- Front half of a round cleaning robot's rim. It moves back 4.5 mm on touching furniture; 3 kg at 0.25 m/s.
- Datum: body axis at floor level, bumper pushed fully back; nose at 90°.
- Body side: radius 160 at z 20, leaning in 3° to z 66; rim top about z 73.
- Body nose: radius 153 up to z 63.5, with a notch 34 wide from z 49.5 up behind each sensor. Ledge above it at z 66.
- Body's rear skirt: 3 thick, faces the bumper's ends; its front edges stand at y −4 at z 20 and lean back 0.6° toward the top.
- Outward stop: two ridges on the ledge, 3 high, x 72 to 100 each side, inner radius 145.65 about a centre 4.5 ahead of the datum.
- Inward stops: pads at radius 154.25, below z 42, at 42°, 66°, 114° and 138°.
- Carries four flat sensors, 14 × 7 and 5.5 deep, at z 55 and 17°, 55°, 90° and 125°, behind a flush window 1.8 thick, z 44 to 62, across the front.
- A retaining strip joins its underside at z 21.7.
- 100,000 yearly.

Each knock brings ½ × 3 × 0.25² = 0.09 J, many times a day, so I choose PC-ABS for its toughness and mould the half ring in one piece.

The wall is 2.6 mm, thickened to 3.4 mm behind the window: the recess takes 1.8 mm and still leaves 1.6. Flat seats inside the curve let the sensors sit square, each with its own hole.

Six upright ribs, 4.6 mm wide, take the retaining strip's screws. The four middle ones also face the body's pads, with inner faces at radius 154.3, so that the body stops the ribs and doesn't strike the thin skin. For the same reason the arms end at y −3.5. At full travel the ribs are still 0.05 mm from the pads; ends at y −4, in line with the rear skirt, would have their lower edges only 0.02 mm from it and land first. Cut back 0.5 mm, they stand 0.52 mm off, and still 0.47 mm when the ribs have landed.

Under the roof, two curved hooks at radius 143.6 to 145.6 catch behind the ridges and set the outer position. Two shoes near the ends run 0.2 mm above the ledge and keep the long arms from sagging.

CAD program (CadQuery, mm):

```python
"""Bumper."""

import math
import cadquery as cq

DRAFT = 1.0
TALL_DRAFT = 0.6  # deep walls and ribs
THIN = 1.8
LEAD_IN = 0.3
SMALL_PILOT = 1.8
SIDES = (1, -1)  # right, left
BODY_R = 160
LEAN = 3  # the side leans in toward the top
SIDE_LOW, SHOULDER_Z, RIM_Z = 20, 66, 73
RIM_R, CROWN_R = 144, 148
SEAM_Y = -4
STEP_Z = 66  # ledge of the top shell under the bumper
BUMP_PROUD = 0.5
BUMP_LOW, BUMP_WALL, BAND_WALL = 21.7, 2.6, 3.4
WINDOW_Z, WINDOW_Y = (44, 62), 33
EYE_ANGLES, EYE_Z, EYE_PAD = (17, 55, 90, 125), 55, 0.4  # wall sensor and three obstacle sensors
STRIP_ANGLES, STRIP_SCREW_R, STRIP_RIB_R = (22, 42, 66, 114, 138, 158), 156.6, 154.3  # the four middle ribs are the bumper's end stops
HOOK_X, HOOK_R = (72, 100), (143.6, 145.6)


def tan(degrees):
    return math.tan(math.radians(degrees))


def polar(r, degrees):
    return r * math.cos(math.radians(degrees)), r * math.sin(math.radians(degrees))


def side(z):
    """Radius of the body's side at a height."""
    return BODY_R - (z - SIDE_LOW) * tan(LEAN)


def rounded(w, h, r):
    return cq.Sketch().rect(w, h).vertices().fillet(r).reset()


def outline(*points):
    """A closed outline: (x, y) is reached by a line, (via x, via y, x, y) by an arc."""
    wire = cq.Workplane("XZ").moveTo(*points[0])
    for point in points[1:]:
        if len(point) == 4:
            wire = wire.threePointArc(point[:2], point[2:])
        else:
            wire = wire.lineTo(*point)
    return wire.close()


def revolved(*profile):
    """An outline of (radius, z), turned about z."""
    return outline(*profile).revolve(360, (0, 0, 0), (0, 1, 0))


def turned(part, angle):
    """A part turned about the body's axis."""
    return part.rotate((0, 0, 0), (0, 0, 1), angle)


def hole(d, z0, z1, draft=0):
    """A hole with a lead-in at its mouth, z0."""
    end = d / 2 - (z1 - z0) * tan(draft)
    return revolved((0, z0), (d / 2 + LEAD_IN, z0), (d / 2, z0 + LEAD_IN), (end, z1), (0, z1))


def hook_arcs(z0, z1):
    inset = abs(z1 - z0) * tan(DRAFT)
    arcs = revolved((HOOK_R[0], z0), (HOOK_R[1], z0), (HOOK_R[1] - inset, z1), (HOOK_R[0] + inset, z1))
    spans = (
        cq.Workplane("XY", origin=(0, 0, z0))
        .pushPoints([(k * sum(HOOK_X) / 2, 100) for k in SIDES])
        .rect(HOOK_X[1] - HOOK_X[0], 200)
        .extrude(z1 - z0, taper=DRAFT)
    )
    return arcs.intersect(spans)


def bumper_side(z, depth=0):
    return side(z) + BUMP_PROUD - depth


def bumper_room():
    top, band = RIM_Z + BUMP_PROUD - BUMP_WALL, WINDOW_Z[0] - 2
    return revolved(
        (0, BUMP_LOW),
        (bumper_side(BUMP_LOW, BUMP_WALL), BUMP_LOW),
        (bumper_side(band - 1.5, BUMP_WALL), band - 1.5),
        (bumper_side(band, BAND_WALL), band),
        (bumper_side(65.5, BAND_WALL), 65.5),
        (152.2, 69.4, CROWN_R, top),
        (0, top),
    )


def window_recess(more):
    """The recess of the window's ring, larger than the window by more."""
    z0, z1 = WINDOW_Z[0] - more, WINDOW_Z[1] + more
    band = revolved(
        (bumper_side(z0, THIN), z0),
        (bumper_side(z0, -10 * more), z0),
        (bumper_side(z1, -10 * more), z1),
        (bumper_side(z1, THIN), z1),
    )
    front = cq.Workplane("XY", origin=(0, WINDOW_Y - more, 0)).box(400, 200, 100, centered=(True, False, False))
    return band.intersect(front)


def eye_plane(angle):
    """The flat seat of a sensor on the inside of the bumper; its z points inward."""
    x, y = polar(bumper_side(EYE_Z, BAND_WALL + EYE_PAD), angle)
    out_x, out_y = polar(1, angle)
    return cq.Plane(origin=(x, y, EYE_Z), xDir=(out_y, -out_x, 0), normal=(-out_x, -out_y, -tan(LEAN)))


def eye_hole(angle):
    x, y = polar(bumper_side(EYE_Z, BAND_WALL - 0.6), angle)
    if angle < 45:
        return cq.Workplane("YZ", origin=(x + 5, y, EYE_Z)).placeSketch(rounded(9, 4.6, 1)).extrude(-10, taper=DRAFT)
    return cq.Workplane("XZ", origin=(x, y + 7, EYE_Z)).placeSketch(rounded(8, 4.6, 1)).extrude(14, taper=DRAFT)


top = RIM_Z + BUMP_PROUD
rib = (  # takes a screw of the strip
    cq.Workplane("XY", origin=(STRIP_RIB_R + 5, 0, BUMP_LOW))
    .placeSketch(rounded(10, 4.6, 2.2))
    .extrude(top - BUMP_LOW, taper=-TALL_DRAFT)
)
room = bumper_room()
for angle in STRIP_ANGLES:
    room = room.cut(turned(rib, angle))

bumper = revolved(
    (RIM_R - 0.5, BUMP_LOW),
    (bumper_side(BUMP_LOW), BUMP_LOW),
    (bumper_side(SHOULDER_Z + BUMP_PROUD), SHOULDER_Z + BUMP_PROUD),
    (154.5, 71.5, CROWN_R + BUMP_PROUD, top),
    (RIM_R, top),
    (RIM_R - 0.5, top - 0.5),
)
bumper = bumper.cut(room).cut(window_recess(0.15))

# fine groove along the crown
groove = cq.Workplane("XY", origin=(0, 0, top)).circle(CROWN_R + 0.3).circle(CROWN_R - 0.3).extrude(-0.3)
bumper = bumper.cut(groove)

# the ends stay clear of the rear skirt when the ribs land
end_y = SEAM_Y + 0.5
front = (
    cq.Workplane("YZ")
    .polyline([(end_y, BUMP_LOW), (200, BUMP_LOW), (200, top), (end_y + (top - BUMP_LOW) * tan(TALL_DRAFT), top)])
    .close()
    .extrude(200, both=True)
)
bumper = bumper.intersect(front)

bumper = bumper.union(hook_arcs(top - BUMP_WALL, STEP_Z + 0.2))

# shoes on the shell's ledge
shoe = (
    cq.Workplane("XY", origin=(RIM_R + 0.8, 0, top - BUMP_WALL))
    .rect(1.8, 14)
    .extrude(STEP_Z + 0.2 - (top - BUMP_WALL), taper=DRAFT)
)
for angle in (5, 175):
    bumper = bumper.union(turned(shoe, angle))

# cored holes for tapping screws
pilot = hole(SMALL_PILOT + 0.04, BUMP_LOW, BUMP_LOW + 10, TALL_DRAFT).translate((STRIP_SCREW_R, 0, 0))
for angle in STRIP_ANGLES:
    bumper = bumper.cut(turned(pilot, angle))

for angle in EYE_ANGLES:
    seat = (  # sensor seat
        cq.Workplane(eye_plane(angle))
        .polyline([(-7.6, -6), (7.6, -6), (8, 15), (-8, 15)])
        .close()
        .extrude(-1.2)
    )
    bumper = bumper.union(seat).cut(eye_hole(angle))

result = bumper
```
